Between a flat metal clip and the ground glass of a camera's focusing screen there is a gap of 1.6 mm, which this part fills so that the glass neither rattles nor cracks. The clip is 24 mm long with 2 mm corner radii. From its inner edge, the datum, the clip covers the glass for 2.5 mm; the viewing window begins 1 mm in the other direction and must stay clear. The 63 g glass can press each pad with 3 N when the camera is knocked. When the clip is taken off, the pad should come with it. 400 pads a year.

Glass should be pressed softly and over a length, not at a point. I cut a strip of black felt, 2 mm thick, which the 1.6 mm gap squeezes by 0.4 mm. That is enough to stop rattle and to take up small differences in the glass, and black does not reflect into the screen.

The strip is 3 mm wide and starts flush with the clip's inner edge, so it covers the whole 2.5 mm of overlap and stays out of the window. At 20 mm it is as long as the straight part of that edge, so it does not show at the clip's rounded corners. A knock of 3 N over 20 x 2.5 mm is only 0.06 MPa. It is glued to the clip and comes away with it.

The model, in FreeCAD:

```python
"""Clip pad.

The origin is the centre of the clip's screw hole, on the clip's underside.
The clip's inner edge is at y = -7.5, and the glass lies towards -z.
"""

import FreeCAD as App
import Part
from FreeCAD import Vector

CLIP_L = 24
CLIP_W = 11
PAD_T = 2

length = CLIP_L - 4
width = 3

pad = Part.makeBox(
    length, width, PAD_T,
    Vector(-length / 2, 5 - CLIP_W - width / 2, -PAD_T),
)
upright = [e for e in pad.Edges if e.BoundBox.ZLength > PAD_T / 2]
result = pad.makeFillet(0.5, upright)

Part.show(result)
```
